In a lamp's swivel a steel spigot turns under a wave spring. Without something between them, the turning would creep through the spring to the collar and loosen it. Please design that something; it must stay still with the sleeve.

Heights are from the sleeve's mouth, outwards. The spigot's shoulder is at 1.4 mm, 16.5 mm in diameter, with a 14 mm stub passing on through. The spring, 14.4 x 18.6 mm, sits at 1.9 mm and presses with 345 N; friction is about 0.18. The sleeve's mouth has two opposite notches, 3 mm wide and 3 mm deep, cut right through its wall. The collar's thread outside leaves 18.9 mm of free diameter.

Two are needed in each lamp, 6,000 a year.

Only 0.5 mm of height is free between shoulder and spring, so this is a thin sheet washer with two lugs bent down into the notches.

The spigot drags it with 0.18 × 345 × 0.0076 = 0.47 N m. Shared by two lugs about 17.8 mm apart, that is 26 N each, or 19 MPa of shear in a lug of 2.8 x 0.5 mm. Bending is harder on it: the notch pushes about 2.3 mm from the ring, and 26 N × 2.3 mm on a section modulus of 0.5 × 2.8² / 6 = 0.65 mm³ makes 92 MPa. Half-hard brass, which yields at about 300 MPa or more, bears that well; soft brass would be near its limit, so the sheet is ordered half-hard.

The ring matches the spring's 18.6 mm outside, with a 14.3 mm bore over the stub. Two flats, 16.5 mm apart, give the lugs their bend lines. Bent at 0.4 mm inside radius, the lugs pass 0.4 mm clear of the spigot's shoulder and stay inside the collar's thread. They reach 1.8 mm into the notches and do not touch the bottom, so the spring's force goes to the spigot alone.

Brass C260 takes the tight bend and slides well on steel. The washers are blanked, formed and tumbled.

CAD program (CadQuery, mm):

```python
"""Tab washer. Keyed in the sleeve, it keeps the spigot's turning off the spring and the collar.

Drawn upside down: z = 0 is the face under the spring, 1.9 mm outside the sleeve's mouth, and z runs into the sleeve.
"""

import math

import cadquery as cq

LIP_PLAY = 0.3
STUB_D = 14
FLANGE_D = 16.5
WAVE_D = 18.6
TAB_WASHER_T = 0.5
LUG_R = 0.4
LUG_W = 2.8
LUG_L = 2.8


def tab_washer_ring():
    flats = cq.Workplane("XY").rect(WAVE_D + 1, FLANGE_D).extrude(TAB_WASHER_T)
    return (
        cq.Workplane("XY")
        .circle(WAVE_D / 2)
        .circle((STUB_D + LIP_PLAY) / 2)
        .extrude(TAB_WASHER_T)
        .intersect(flats)
    )


def lug():
    """Lug that rises from the flat on the +y side, bent up with LUG_R inside."""
    y = FLANGE_D / 2
    outer_r = LUG_R + TAB_WASHER_T
    bend_z = outer_r
    top = bend_z + LUG_L
    c = math.sqrt(0.5)
    return (
        cq.Workplane("YZ")
        .moveTo(y, 0)
        .threePointArc((y + outer_r * c, bend_z - outer_r * c), (y + outer_r, bend_z))
        .lineTo(y + outer_r, top)
        .lineTo(y + LUG_R, top)
        .lineTo(y + LUG_R, bend_z)
        .threePointArc((y + LUG_R * c, bend_z - LUG_R * c), (y, TAB_WASHER_T))
        .close()
        .extrude(LUG_W / 2, both=True)
    )


result = tab_washer_ring().union(lug()).union(lug().mirror("XZ"))
```
